Between the 230 mm hub of a force sensor and the plate it carries, 40 mm above, a spacer must pass the whole load of a robot arm: a tilting moment of about 4 kN m in an emergency stop. Eight M16 screws on a 180 mm circle, the first at 22.5°, run down through it into the hub. Two 12 mm pins stand 20 mm out of the hub at radius 95, at 45° and 135°; the plate above has two matching pin holes at 225° and 315°. Two stacked boards, 90 mm square, sit in the middle and need screening. Their gauge leads arrive along the hub's face at 0°, 90°, 180° and 270°. The place is dry and closed, and 400 are needed a year.

This is a clamped ring, so flat faces and bearing area decide it. C45 turned from hollow bar gives both faces and leaves little to cut away.

The ring is 230 outside, like the hub, and 150 inside. The boards' corners reach a radius of 64, so 11 mm stays free around them, and the steel closes them in.

The moment adds 4×4,000 / (8×0.18) ≈ 11 kN to the worst screw, far below an M16's preload of about 130 kN, so the joint stays shut. The clearance holes are 17.5.

Four notches, 26 wide and 10 high, let the leads in under the ring. They leave about 17,000 mm² of foot, which carries the full preload at 61 MPa.

The lower pin holes are 21 deep, so the pins never bottom. The upper ones are 20 deep and take pressed pins. All four lie at radius 95, the middle of the ring's wall.

The part in CadQuery (millimetres):

```python
"""Sensor spacer."""

import math
import cadquery as cq

LEAD_IN = 0.5
CLEAR = {16: 17.5}


def polar(r, angle):
    return r * math.cos(math.radians(angle)), r * math.sin(math.radians(angle))


DOWEL = (12, 40)
SENSOR_TOP, SENSOR_HUB = 380, 230
TOP_PLATE_BOTTOM = 420
HEIGHT = TOP_PLATE_BOTTOM - SENSOR_TOP
BORE = 150
LEAD_NOTCH = (26, 10)
HUB_DOWELS = [polar(95, a) for a in (45, 135)]
SPACER_DOWELS = [(-x, -y) for x, y in HUB_DOWELS]


def reamed(level, spots, depth):
    """Reamed dowel holes from a level, with the drill's core going deeper; a negative depth goes down."""
    core_depth = depth + math.copysign(1.5, depth)
    start = cq.Workplane("XY", origin=(0, 0, level)).pushPoints(spots)
    core = start.circle((DOWEL[0] - 0.2) / 2).extrude(core_depth)
    return start.circle(DOWEL[0] / 2).extrude(depth).union(core)


# A round piece along z, with a lead-in at each end
spacer = (
    cq.Workplane("XY")
    .circle(SENSOR_HUB / 2)
    .circle(BORE / 2)
    .extrude(HEIGHT)
    .edges("%CIRCLE")
    .chamfer(LEAD_IN)
)

# The clearance holes over the sensor hub bolts
bolts = cq.Workplane("XY").polarArray(180 / 2, 22.5, 360, 8).circle(CLEAR[16] / 2).extrude(HEIGHT)
spacer = spacer.cut(bolts)

# Hub dowels below, spacer dowels above
spacer = spacer.cut(reamed(0, HUB_DOWELS, DOWEL[1] / 2 + 1))
spacer = spacer.cut(reamed(HEIGHT, SPACER_DOWELS, -DOWEL[1] / 2))

# Lead notches
long = SENSOR_HUB + LEAD_NOTCH[0]
for size in ((long, LEAD_NOTCH[0]), (LEAD_NOTCH[0], long)):
    spacer = spacer.cut(cq.Workplane("XY").box(*size, 2 * LEAD_NOTCH[1]))

result = spacer
```
